Inside a small camera drone one part must bridge the slide-in battery and carry what sits above and ahead of it; x runs forward from the drone's middle, z up from the ground, and 50,000 are needed a year. The battery is 33 mm wide with its top at z 29 and enters at x -56; the hull offers screw bosses at (25, ±15.8, 29.3) and (53, ±19.6, 32), and its two shells clamp a 1 mm layer at (-48.5, ±23), from z 13.6. It holds a flight board on grommets that rest at z 33, at x -43.5 and 22.5, y ±11.3, a lamp board at (63.5, ±7, 35), a battery plug screwed from below at (24.9, -4.5 ±7.3, 21.5), and a 14 g camera unit on four 5.2 mm rubber necks at x 43 and 57, y ±6.4, gripping 1 mm at z 32; cable plugs must pass upward near x 34, and the cells need air.

All these seats belong to one piece, so their heights depend on one mould and not on a stack of brackets. I mould it in ABS, 1 mm thick, as an upturned trough over the battery with a raised stage in front.

The trough is 33.5 mm wide inside at the top and opens downward with the draft, which leaves at least 0.25 mm a side. Its underside is at 29.3, 0.3 above the pack. At x 28 a riser lifts the floor to 32 for the camera's rubber necks. Two ears at the foot of the flanks go between the shells, so the hull's own screws hold the back.

The boards stand on short bosses. The plug hangs from two that are 7.8 mm long, and all have 0.4 mm root radii. Four windows of 11 x 14 mm let air from the cells past the board, and a slot of 8.4 x 14.2 mm passes the plugs. Where the mould halves shut on each other, at the trough's ends, the edges lean 3°.

The model, in FreeCAD:

```python
"""Deck."""

import math
import FreeCAD as App
import Part
from FreeCAD import Vector

DRAFT = math.tan(math.radians(0.75))
SHUT_OFF = math.tan(math.radians(3))  # the trough's ends and the riser's front face lean so; the windows and the slot are cut straight
THIN = 1.0
INSIDE_R, ROOT_R = 0.6, 0.4  # inside corners between walls, and the roots of bosses and ribs
REAR_Z = 7
SLOT_H = 7.6
REAR_SPLIT = REAR_Z + SLOT_H
SHELL_SCREWS = [(43, 24, 38), (-48.5, 23, REAR_SPLIT - THIN)]  # x, y, top of the lower boss
SMALL, LARGE = (1.4, 1.1, 1.6, 3.2, 2.7, 1.16), (1.7, 1.35, 1.9, 3.6, 3.2, 1.41)
PACK_W = 33
PACK_FRONT = 22.4
PACK_BOARD_Z = 13.5
SOCKET_Y = -4.5
SOCKET = (7, 11, 6)
PLUG_L, PLUG_EAR = 5, 7.3
BOARD_T = 1
DECK_Z, DECK_BACK, TUNNEL_X, RISER_X, STAGE_Z, STAGE_FRONT, STAGE_W = 29.3, -55, 21.2, 27.9, 32, 67, 28
DECK_SCREWS = [(25, 15.8, DECK_Z), (53, 19.6, STAGE_Z)]
FLIGHT_Z = 34
FLIGHT_SCREWS = [(-43.5, 11.3), (22.5, 11.3)]
GROMMET = (4.4, 3, 1)  # flange, neck, flange thickness
LEAD_SLOT = (29.9, 38.3, -6.6, 7.6)  # passes the plugs of supply and servo
LAMP_Z = 35
LAMP_SCREW = (63.5, 7)
DAMPERS, DAMPER = [(43, 6.4), (57, 6.4)], (5.2, 6.4, 1.2, 8.6, 0.5)  # hollow balls of 30 Shore A: neck, head, head height, belly, wall


def both(half):
    """A whole outline from its left half."""
    return half + [(x, -y, r) for x, y, r in reversed(half) if y]


def ring(corners, z):
    """A closed outline at height z through corners (x, y, radius)."""
    points = [Vector(c[0], c[1], z) for c in corners]
    spans = []
    for k, corner in enumerate(corners):
        at = points[k]
        if len(corner) < 3 or not corner[2]:
            spans.append((at, None, at))
            continue
        a = (at - points[k - 1]).normalize()
        b = (points[(k + 1) % len(points)] - at).normalize()
        turn = math.atan2(a.cross(b).z, a.dot(b))
        left = Vector(-a.y - b.y, a.x + b.x, 0).normalize()
        radius = corner[2]
        run = radius * math.tan(abs(turn) / 2)
        middle = at + left * math.copysign(radius / math.cos(turn / 2) - radius, turn)
        spans.append((at - a * run, middle, at + b * run))
    edges = []
    for (start, middle, end), after in zip(spans, spans[1:] + spans[:1]):
        if middle is not None:
            edges.append(Part.Arc(start, middle, end).toShape())
        edges.append(Part.LineSegment(end, after[0]).toShape())
    return Part.Wire(edges)


def prism(corners, root, tip):
    """An outline drawn from height root to height tip."""
    return Part.Face(ring(corners, root)).extrude(Vector(0, 0, tip - root))


def slab(x0, x1, y0, y1, root, tip, radius=0):
    return prism([(x0, y0, radius), (x1, y0, radius), (x1, y1, radius), (x0, y1, radius)], root, tip)


def post(x, y, d, root, tip):
    """A round core pin of diameter d."""
    return Part.makeCylinder(d / 2, tip - root, Vector(x, y, root))


def boss(x, y, d, floor, tip):
    """A round boss of diameter d that stands on a level floor, with a rounded root."""
    way, r = math.copysign(1, tip - floor), d / 2
    outline = Part.makePolygon([Vector(px, 0, pz) for px, pz in [
        (r, way * ROOT_R), (r - DRAFT * (abs(tip - floor) - ROOT_R), tip - floor), (0, tip - floor),
        (0, -way * 0.1), (r + ROOT_R, -way * 0.1), (r + ROOT_R, 0)]])
    near = ROOT_R * (1 - math.sqrt(0.5))
    root = Part.Arc(Vector(r + ROOT_R, 0, 0), Vector(r + near, 0, way * near), Vector(r, 0, way * ROOT_R)).toShape()
    body = Part.Face(Part.Wire(outline.Edges + [root])).revolve(Vector(0, 0, 0), Vector(0, 0, 1), 360)
    return body.translated(Vector(x, y, floor))


def across(profile, y0, y1):
    """A side view (x, z, radius) drawn from y0 to y1."""
    return prism(profile, -y0, -y1).rotated(Vector(0, 0, 0), Vector(1, 0, 0), 90)


def vault(x0, x1, half, top, foot, radius):
    """A long block from x0 to x1 that widens downward by the draft, with rounded upper edges."""
    wide = half + DRAFT * 0.7 * (top - foot)
    section = [(-wide, foot), (wide, foot), (half, top, radius), (-half, top, radius)]
    return prism(section, x0, x1).rotated(Vector(0, 0, 0), Vector(1, 1, 1), 120)


def turned(profile, x=0, y=0, z=0):
    """A half section (r, z) turned about an upright axis."""
    points = [Vector(r, 0, h) for r, h in profile]
    face = Part.Face(Part.makePolygon(points + points[:1]))
    return face.revolve(Vector(0, 0, 0), Vector(0, 0, 1), 360).translated(Vector(x, y, z))


def pair(solid):
    """A solid of the left side with its mirror image."""
    return [solid, solid.mirror(Vector(0, 0, 0), Vector(0, 1, 0))]


def sides(places):
    """Places of the left side with their mirror images."""
    return [(p[0], side * p[1], *p[2:]) for p in places for side in (1, -1)]


def pilot(x, y, screw, mouth, floor):
    """The cored hole for a thread-forming screw, with its lead-in."""
    way = math.copysign(1, floor - mouth)
    bore, deep = screw[1] / 2, abs(floor - mouth)
    return turned([(0, -way * 0.2), (bore + 0.2, -way * 0.2), (bore + 0.2, 0), (bore, way * 0.25), (bore - 0.009 * deep, way * deep), (0, way * deep)], x, y, mouth)


def deck_behind():
    """All that lies behind the tunnel's leaning end."""
    return across([(-90, 0), (DECK_BACK - SHUT_OFF * REAR_SPLIT, 0), (DECK_BACK + SHUT_OFF * (STAGE_Z - REAR_SPLIT), STAGE_Z), (-90, STAGE_Z)], -50, 50)


def deck_room():
    """The room under the deck: the battery's tunnel, and ahead of it the plug's bay and the camera's stage."""
    half, riser = PACK_W / 2 + 0.25, RISER_X + THIN
    tunnel = vault(DECK_BACK - 2, RISER_X, half, DECK_Z, 0, INSIDE_R)
    ahead = [(TUNNEL_X - SHUT_OFF * DECK_Z, 0), (TUNNEL_X, DECK_Z), (riser, DECK_Z), (riser + SHUT_OFF * (STAGE_Z - DECK_Z), STAGE_Z, INSIDE_R), (110, STAGE_Z), (110, 0)]
    return [tunnel, across(ahead, -50, 50)]


def make_deck():
    half, top, stage = PACK_W / 2 + 0.25 + THIN, DECK_Z + THIN, STAGE_Z + THIN
    (ear_x, ear_y, ear_z), (wing_x, wing_y, _) = SHELL_SCREWS[1], DECK_SCREWS[1]
    plug_top = PACK_BOARD_Z + BOARD_T + SOCKET[2] + THIN
    plugs = [(PACK_FRONT + PLUG_L / 2, SOCKET_Y + side * PLUG_EAR) for side in (1, -1)]
    riser = [(RISER_X - 1, DECK_Z), (RISER_X - 1, top), (RISER_X, top, INSIDE_R), (RISER_X + 0.1, stage, INSIDE_R + THIN), (RISER_X + 2, stage), (RISER_X + 2, DECK_Z)]

    deck = vault(DECK_BACK - 1, TUNNEL_X + 0.2, half, top, ear_z, INSIDE_R + THIN)
    plates = [slab(TUNNEL_X, RISER_X + THIN, -half, half, DECK_Z, top)]
    plates += pair(slab(ear_x - 2.8, ear_x + 2.8, half - 0.5, ear_y + 2.6, ear_z, ear_z + THIN, 1))
    plates.append(across(riser, -STAGE_W / 2, STAGE_W / 2))
    plates.append(prism(both([(STAGE_FRONT, STAGE_W / 2 - 2, 2), (wing_x + 3, STAGE_W / 2 + 1, 2), (wing_x + 2.6, wing_y + 2.6, 2), (wing_x - 2.6, wing_y + 2.6, 2),
                              (wing_x - 6, STAGE_W / 2 - 0.1, 2), (RISER_X + 1.8, STAGE_W / 2 - 0.1, 0)]), STAGE_Z, stage))
    deck = deck.multiFuse(plates).removeSplitter()
    for room in [*deck_room(), deck_behind()]:
        deck = deck.cut(room)

    bosses = [boss(x, y, SMALL[3] + 0.4, top, FLIGHT_Z - GROMMET[2]) for x, y in sides(FLIGHT_SCREWS)]
    bosses += [boss(x, y, SMALL[3], stage, LAMP_Z) for x, y in sides([LAMP_SCREW])]
    bosses += [boss(x, y, SMALL[3] + 0.2, DECK_Z, plug_top) for x, y in plugs]
    deck = deck.multiFuse(bosses).removeSplitter()

    holes = [slab(*LEAD_SLOT, STAGE_Z - 1, stage + 1, 1)]
    holes += [slab(x, x + 11, -7, 7, DECK_Z - 1, top + 1, 2) for x in range(-38, 10, 15)]  # air between cells and board
    holes += [post(x, y, LARGE[2], z - 1, z + 2) for x, y, z in sides([*DECK_SCREWS, SHELL_SCREWS[1]])]
    holes += [post(x, y, DAMPER[0], STAGE_Z - 1, stage + 1) for x, y in sides(DAMPERS)]
    holes += [pilot(x, y, SMALL, FLIGHT_Z - GROMMET[2], DECK_Z - 0.1) for x, y in sides(FLIGHT_SCREWS)]
    holes += [pilot(x, y, SMALL, LAMP_Z, STAGE_Z - 0.1) for x, y in sides([LAMP_SCREW])]
    holes += [pilot(x, y, SMALL, plug_top, plug_top + 4.5) for x, y in plugs]
    for hole in holes:
        deck = deck.cut(hole)
    return deck.removeSplitter()


result = make_deck()
Part.show(result)
```
